We need the fixed cover over the spinning laser scanner of a floor robot, 50,000 a year. It guards the scanner while letting it see out.

Datum: the scanner's axis, and the flat seat in the robot's deck.
- The seat runs from radius 35.5, the edge of the scanner's opening, out to 49. Four holes for 2.2 mm thread-forming screws lie at radius 43.5, at 30, 150, 210 and 330 degrees from the nose.
- A top plate covers the seat later. Its underside is 4 mm above the seat, its upper face 7 mm, and its round opening has radius 39.5.
- The scanner's head turns at 330 rpm. It has radius 30.5 and ends 18.5 mm above the seat. Its beams need the band from 8 to 15 mm. It triangulates: the laser leaves the head 12 mm to the right of the axis, the sensor looks out 11 mm to the left of it, both straight ahead, and each reading needs both paths free.

At most 40 degrees of the circle may be hidden, none within 45 degrees of the nose. Nothing may rise more than 35 mm above the seat. If the robot drives under a low sofa, the edge can push the cover sideways with 29 N. Indoor use, with dust.

The scanner needs an open band all round, so the cap is a roof on three posts over a foot ring. The posts stand at 75, 180 and −75 degrees. Each is 3 mm wide at a radius of about 35. It crosses the laser's path and the sensor's path at different turns of the head, so it hides 6.2 degrees twice, about 20 degrees to either side of itself. Together that makes 6 × 6.2 = 37 degrees against the 40 allowed, none of it nearer to the nose than 51. Posts of 6.5 mm, the front two at 59 and −59 degrees, would hide 12 degrees twice each, 72 in all, and two of these gaps would lie 33 to 46 degrees from the nose, where nothing may be hidden up to 45. The windows' upper corners have a radius of only 0.5 mm, which keeps them above the beams' band.

I mould it in ABS. Windows in a wall would normally need slides. Here the roof's skirt has an outer radius of 35.5 and the foot ring an inner radius of about 36, so the two mould halves can close on each other between them and leave the windows open.

The skirt's inner radius of 33.5 leaves 3 mm round the head, and the roof clears its top by over 1 mm. The cap ends 25 mm above the seat.

Under 29 N, each post bends with 29/3 × 9.1/2 = 44 N mm. On a section of 3 × 2 mm that is 22 MPa, about half of what ABS yields at. Four lugs, 2 mm thick, take the screws and disappear under the top plate.

CAD program (build123d, mm):

```python
"""Turret cap. The scanner's axis is z, and x points to the nose; the seat in the deck lies at z = 70 (Z_TROUGH)."""

from math import cos, radians, sin
from build123d import *

DRAFT = 1
WALL = 2
SMALL_CLEAR = 2.4
Z_DECK = 74
Z_TOP = 77
Z_TURRET = 95
Z_TROUGH = 70
R_CAP = 35.5
R_CAP_DISC = 31
Z_BROW, POST_ANGLES, POST_WIDTH = 85.5, (75, 180, -75), 3  # each post hides 6.2 degrees twice, about 20 to either side of itself
R_TURRET_SCREWS = 43.5
CAP_SCREW_ANGLES = (30, 150, 210, 330)
SIDES = (1, -1)  # left, right


def polar(r, angle, about=(0, 0)):
    return about[0] + r * cos(radians(angle)), about[1] + r * sin(radians(angle))


def disc(r, at=(0, 0)):
    return Face(Wire.make_circle(r, Plane((*at, 0))))


def discs(d, places):
    return [disc(d / 2, at) for at in places]


def polygon(points, r=0):
    turn = sum(a[0] * b[1] - a[1] * b[0] for a, b in zip(points, [*points[1:], points[0]]))
    face = Face(Wire.make_polygon([(*p, 0) for p in (points if turn > 0 else points[::-1])]))
    return face.fillet_2d(r, face.vertices()) if r else face


def rect(x0, x1, y0, y1, r=0, grow=0):
    (x0, x1), (y0, y1) = sorted((x0, x1)), sorted((y0, y1))
    return polygon([(x0 - grow, y0 - grow), (x1 + grow, y0 - grow), (x1 + grow, y1 + grow), (x0 - grow, y1 + grow)], r)


def prisms(outlines, z0, z1, draft=DRAFT, on=Plane.XY):
    """Extrusions that have their outline at z0 and narrow toward z1 by the draft."""
    solids = []
    for outline in outlines if isinstance(outlines, list) else [outlines]:
        for face in outline.faces():
            solid = Solid.extrude(Pos(0, 0, z0) * face, (0, 0, z1 - z0))
            if draft:
                walls = [f for f in solid.faces() if abs(f.normal_at().Z) < 0.01]
                solid = solid.draft(walls, Plane((0, 0, z0), z_dir=(0, 0, z1 - z0)), draft)
            solids.append(on.location * solid)
    return solids


def prism(*sizes, **options):
    return prisms(*sizes, **options)[0]


def pad(*sizes, **options):
    add(prisms(*sizes, **options))


def pocket(*sizes, **options):
    add(prisms(*sizes, **options), mode=Mode.SUBTRACT)


def bore(d, places, z0, z1, on=Plane.XY):
    pocket(discs(d, places), z0, z1, 0, on=on)


def turned(points, rounds=None, at=(0, 0)):
    """A profile of (radius, z) revolved about z; rounds gives corners their fillets, by number."""
    face = polygon(points)
    for k, r in (rounds or {}).items():
        face = face.fillet_2d(r, [face.vertices().sort_by_distance((*points[k], 0))[0]])
    return Pos(*at) * Solid.revolve(Plane.XZ.location * face, 360, Axis.Z)


ALONG_X = Plane.YZ  # outlines in (y, z), extruded along +x

inner, foot = R_CAP - WALL, R_CAP + 0.4
with BuildPart() as cap:
    add(turned([(0, Z_TURRET), (R_CAP_DISC, Z_TURRET), (R_CAP_DISC + 0.2, 91.6), (R_CAP - 0.15, 91), (R_CAP, Z_BROW), (inner, Z_BROW),
                (inner - 0.1, 89.3), (R_CAP_DISC - 1.8, 89.7), (R_CAP_DISC - 2, Z_TURRET - WALL), (0, Z_TURRET - WALL)], {1: 2.2, 3: 1.5}))
    add(turned([(foot + 0.15, Z_TROUGH), (foot + 2.6, Z_TROUGH), (foot + 2.4, Z_TOP - 0.6), (foot, Z_TOP - 0.6)], {2: 0.8}))
    post = turned([(inner, Z_BROW), (inner + 0.2, Z_TOP - 3), (foot + 1, Z_TOP - 3), (foot + 1, Z_TOP - 0.6), (foot, Z_TOP + 1), (R_CAP, Z_BROW)])
    half = POST_WIDTH / 2
    neck = polygon([(side * y, z) for side in SIDES for y, z in [(half - 0.15, Z_TROUGH), (half, Z_BROW), (half + 4, Z_BROW), (half + 4, Z_TURRET)][::side]])
    neck = neck.fillet_2d(0.5, [v for v in neck.vertices() if abs(abs(v.X) - half) < 0.01])  # the windows' round corners, which stay above the beams
    add([post & (Rot(0, 0, a) * prism(neck, 20, 45, 0, on=ALONG_X)) for a in POST_ANGLES])
    lugs = [polar(R_TURRET_SCREWS, a) for a in CAP_SCREW_ANGLES]
    pad([Rot(0, 0, a) * rect(foot + 1, R_TURRET_SCREWS + 4, -4, 4, 1.5) for a in CAP_SCREW_ANGLES], Z_TROUGH, Z_TROUGH + WALL, 0)
    bore(SMALL_CLEAR, lugs, Z_TROUGH, Z_DECK)

result = cap.part
```
